- Carries one end of the shaft that swings a parking barrier's arm.
- Shaft: 16 mm, zinc-plated steel. It turns up to 188 degrees and back at about 3 rpm, some ten times a day.
- Seat: a steel plate 3 mm thick, square to the shaft. Its hole is 20 mm in diameter with two flats 18.5 mm apart.
- Datum, the plate's inner face: a circlip of 19.6 mm outside diameter turns with the shaft, its near face 1.65 mm inward. It locates the shaft endways against this part.
- Outward, a rotating stub begins 7 mm from the datum.
- Radial load: up to 450 N, when a car pushes the arm.
- Outdoors, wet and salty, -25 to 50 °C, with no greasing.
- 40,000 a year, two per barrier.

Slow turning, water and no grease point to acetal, injection moulded. Over 16 mm of diameter and 5.5 mm of length, 450 N is 5 MPa, which is light for it.

The body is 20.1 mm across, a 0.1 mm press fit, with its last millimetre tapered to start it in the hole. Frost nearly undoes that fit. From 20 to -25 °C acetal shrinks about 0.09 mm more than steel over 20 mm. So the body has two flats, 18.3 mm apart, which stop it from turning even when loose.

A flange of 26 x 1.5 mm lies on the plate's inner face. The circlip runs against it with 0.15 mm of play and keeps the bush from walking out. The bore is 16.2 mm, so some clearance is left after pressing. The wall is thinnest at the flats, at 1.05 mm.

CAD program (FreeCAD, mm):

```python
"""Bush."""

import FreeCAD as App
import Part
from FreeCAD import Vector

SHAFT_D = 16
BRACKET_T = 3
BUSH_D, BUSH_AF, BUSH_L, BUSH_FLANGE, BUSH_PLAY, BUSH_TIGHT = 20, 18.5, 4, (26, 1.5), 0.2, 0.1  # two flats keep it from turning when frost slackens the fit


def turned(*profile):
    """A solid of revolution about Z, from its (radius, z) corners."""
    points = [Vector(0, r, z) for r, z in profile]
    face = Part.Face(Part.makePolygon(points + points[:1]))
    return face.revolve(Vector(0, 0, 0), Vector(0, 0, 1), 360)


bore, seat, (flange, thick) = (SHAFT_D + BUSH_PLAY) / 2, (BUSH_D + BUSH_TIGHT) / 2, BUSH_FLANGE
bush = turned((bore, -BUSH_L), (seat - 0.4, -BUSH_L), (seat, -BRACKET_T), (seat, 0), (flange / 2, 0), (flange / 2, thick), (bore, thick))
flat = (BUSH_AF - BUSH_PLAY) / 2
flats = [
    Part.makeBox(BUSH_D, BUSH_D, BUSH_L, Vector(-BUSH_D / 2, y, -BUSH_L))
    for y in (flat, -flat - BUSH_D)
]

result = bush.cut(flats).removeSplitter()
Part.show(result)
```
